Design the upper half of the clamp that holds a drone's motor pod on its arm.

- Datum: where the motor's axis crosses the tube's. The tube lies toward -x; z is up.
- Tube: carbon, 40 mm outside, ending at x -47.3.
- The lower half belongs to the pod. Its face lies at z -0.5, and it has M3 threads at x -90 and -79, y ±25.
- A 3.2 mm blind rivet from above pins the tube at x -71, once the motor stands upright.
- The motor's bell turns close by: 44 mm in radius, from z 9 upward.
- Rotor lift of 95 N on the motor's axis bends the joint by about 7 N m. The motor's torque reaches 3.4 N m.
- Outdoors, in rain. Every gram counts.
- Needed: 1,800 a year.

A half shell with four screw lugs, needed 1,800 times a year, suits die casting, so I use A380 and only drill the holes.

The cap grips the tube over nearly 49 mm with a 2 mm wall. Its face lies at z 0.5, so 1 mm stays open to the lower half and the screws press on the tube, not on metal. The lugs are 8.5 mm across and rise to z 6.5, joined by a flange along each side.

A wall closes the end beyond the tube and stops it. The cap ends at x -45, and its 1.5° draft leans that end away from the bell, so a little over 1 mm stays free. Two slots, about 4 × 21 mm, open the top onto the tube; the rivet's 3.3 mm hole lies between them and serves as the guide for drilling the tube. Paint keeps the rain off.

The model, in CadQuery:

```python
"""Clamp cap."""

import math
import cadquery as cq

DRAFT = 1.5
CLEAR = {3: 3.4, 4: 4.5}
RIVET_HOLE = {3.2: 3.3, 4: 4.2}
TUBE_OD = 40
CLAMP_GAP, CLAMP_WALL, CLAMP_START, TUBE_END = 1, 2, -96, -47
CLAMP_SCREWS = [(x, y) for x in (-90, -79) for y in (-25, 25)]
CLAMP_LUG, CLAMP_SLOTS, CLAMP_RIVET_X = (8.5, 6.5), (-80, -62), -71  # lug: diameter, top


def tan(degrees):
    return math.tan(math.radians(degrees))


def rod(diameter, start, end):
    return cq.Workplane("YZ", origin=(start, 0, 0)).circle(diameter / 2).extrude(end - start)


CLAMP_R = TUBE_OD / 2 + CLAMP_WALL


def clamp_half():
    """The outside of the upper half of the tube clamp, with its screw lugs."""
    face, start, end = CLAMP_GAP / 2, CLAMP_START, TUBE_END + CLAMP_WALL
    middle = (start + end) / 2
    block = (
        cq.Workplane("XY", origin=(middle, 0, face))
        .rect(end - start, 60)
        .extrude(25 - face, taper=DRAFT)
    )
    flange = (
        cq.Workplane("XY", origin=(middle, 0, face))
        .placeSketch(cq.Sketch().rect(end - start - 2, 49).vertices().fillet(2))
        .extrude(2.5, taper=DRAFT)
    )
    diameter, top = CLAMP_LUG
    lugs = (
        cq.Workplane("XY", origin=(0, 0, face))
        .pushPoints(CLAMP_SCREWS)
        .circle(diameter / 2 + (top - face) * tan(DRAFT))
        .extrude(top - face, taper=DRAFT)
    )
    return rod(2 * CLAMP_R, start - 1, end + 1).intersect(block).union(flange).union(lugs)


def tube_seat():
    """What the die leaves free for the tube, up to its end stop."""
    stop, top = TUBE_END - 0.3, TUBE_OD / 2
    room = (
        cq.Workplane("XZ")
        .polyline([
            (CLAMP_START - 10, 0),
            (stop + top * tan(2), 0),
            (stop - tan(2), top + 1),
            (CLAMP_START - 10, top + 1),
        ])
        .close()
        .extrude(TUBE_OD, both=True)
    )
    return rod(TUBE_OD, CLAMP_START - 8, TUBE_END + 2).intersect(room)


def clamp_cap_outside():
    outside = clamp_half()
    for x in CLAMP_SLOTS:
        slot = (
            cq.Workplane(cq.Plane((x, 0, CLAMP_R + 1), (1, 0, 0), (0, 0, -1)))
            .placeSketch(cq.Sketch().rect(4, 21).vertices().fillet(1.9))
            .extrude(CLAMP_R + 1 - 14, taper=3)
        )
        outside = outside.cut(slot)
    return outside


cap = clamp_cap_outside().cut(tube_seat())
for spots, diameter in ((CLAMP_SCREWS, CLEAR[3]), ([(CLAMP_RIVET_X, 0)], RIVET_HOLE[3.2])):
    cap = cap.cut(cq.Workplane("XY").pushPoints(spots).circle(diameter / 2).extrude(30))

result = cap
```
